- Sits over the drive board of a robot's wrist joint, and carries an encoder's read head and the strain relief for the joint's wires.
- Datum: the joint's axis, 0° toward the side port. The underside lies 15 mm above the board.
- Three M3 posts at radius 30, at 60°, 180° and 300°.
- Read head: hangs underneath on two M2 screws at radius 18, at 264° and 296°, with 0.4 mm of air to its magnet ring.
- Strain relief: snaps into a hole on the axis, 8 mm round with flats 7.3 apart, in 1.5 mm sheet; its head is 11 mm across.
- Plugs on the board rise past the plate beyond x = 14, within 16 mm either side. A solenoid, 8 × 10 mm, passes it at radius 20.5, 225°.
- An optical reader, 11 × 22 mm, stands on the board from radius 11 to 22, at 115°. Its top lies 5.5 mm under the plate.
- The encoders should be visible from above with the plate on.
- Load: a light pull on the wires.
- 4,500 a year, in a closed housing.

The strain relief snaps into 1.5 mm sheet, so that sets the thickness. A flat plate with many openings and no bends is laser-cut, here from 5052-H32, and tumbled to take off the burrs. It stays flat, which the read head's 0.4 mm air gap needs.

The middle is a 47 mm disc, which carries the read head's screws. Three ears reach out to the posts, each 7.4 mm wide.

The disc is cut away from x = 14 outward, 32 mm wide, so the plugs stand free and can be pulled with the plate on. A cut-out 12 mm wide, open at the edge, clears the solenoid, and another opening lies over the optical reader.

The strain relief's hole keeps its two flats, so the relief can't turn with the wires. Beside it a 10 mm sight hole shows the encoders. The 1.5 mm web between the two holes lies under the relief's head and keeps its seat closed.

The model, in CadQuery:

```python
"""Small cover plate. Origin on the joint's axis, at the plate's underside; z away from the board, x toward the side port."""

import cadquery as cq

CLEAR = {2: 2.4, 3: 3.4, 4: 4.5, 6: 6.6, 8: 8.5}  # clearance holes
SOLENOID = (8, 10, 15)  # frame: radial, across, high
PLATE_T, EAR_R = 1.5, 3.7
READER = (11, 22, 6.5)  # optical reader: radial, across, high
READER_LAP = 4
SIGHT_WEB = 1.5  # closes the strain relief's seat toward the sight hole; it lies under the relief's head
HEAD_SCREW = 16


class Small:
    """The three wrist joints."""

    # inside of the housing
    posts, post_r = (60, 180, 300), 30
    pin_angle, pin_r = 225, 20.5
    disc_r, reader_angle = 15, 115
    magnet_r, head_angle = 14.5, 280
    relief = (8, 7.3, 11, 3.6, 2)
    sight_d = 10


def window(x, length, width, r, angle=0):
    """Rounded cutout, its middle at x on the ray at this angle."""
    return (
        cq.Workplane("XY")
        .center(x, 0)
        .rect(length, width)
        .extrude(PLATE_T)
        .edges("|Z")
        .fillet(r)
        .rotate((0, 0, 0), (0, 0, 1), angle)
    )


def two_flats(d, flats):
    bar = cq.Workplane("XY").rect(flats, 2 * d).extrude(PLATE_T)
    return cq.Workplane("XY").circle(d / 2).extrude(PLATE_T).intersect(bar)


def plate_holes(plate, j):
    hole, flats, *_ = j.relief
    sight = cq.Workplane("XY").center(-(flats + j.sight_d) / 2 - SIGHT_WEB, 0).circle(j.sight_d / 2).extrude(PLATE_T)
    post_holes = (
        cq.Workplane("XY")
        .polarArray(j.post_r, j.posts[0], 360, len(j.posts))
        .circle(CLEAR[3] / 2)
        .extrude(PLATE_T)
    )
    head_holes = (
        cq.Workplane("XY")
        .polarArray(j.magnet_r + 3.5, j.head_angle - HEAD_SCREW, 2 * HEAD_SCREW, 2)
        .circle(CLEAR[2] / 2)
        .extrude(PLATE_T)
    )
    return plate.cut(two_flats(hole, flats)).cut(sight).cut(post_holes).cut(head_holes)


def make_small_cover_plate():
    plate = cq.Workplane("XY").circle(Small.magnet_r + 9).extrude(PLATE_T)
    ear = cq.Workplane("XY").center(Small.post_r / 2, 0).slot2D(Small.post_r + 2 * EAR_R, 2 * EAR_R).extrude(PLATE_T)
    for angle in Small.posts:
        plate = plate.union(ear.rotate((0, 0, 0), (0, 0, 1), angle))
    plate = (
        plate
        .cut(window(14 + 20 / 2, 20, 32, 2))  # over the plugs
        .cut(window(Small.pin_r + 2, SOLENOID[0] + 6, SOLENOID[1] + 2, 1.5, Small.pin_angle))
        .cut(window(Small.disc_r - READER_LAP + 2 + 20 / 2, 20, READER[1], 2, Small.reader_angle))
    )
    return plate_holes(plate, Small)


result = make_small_cover_plate()
```
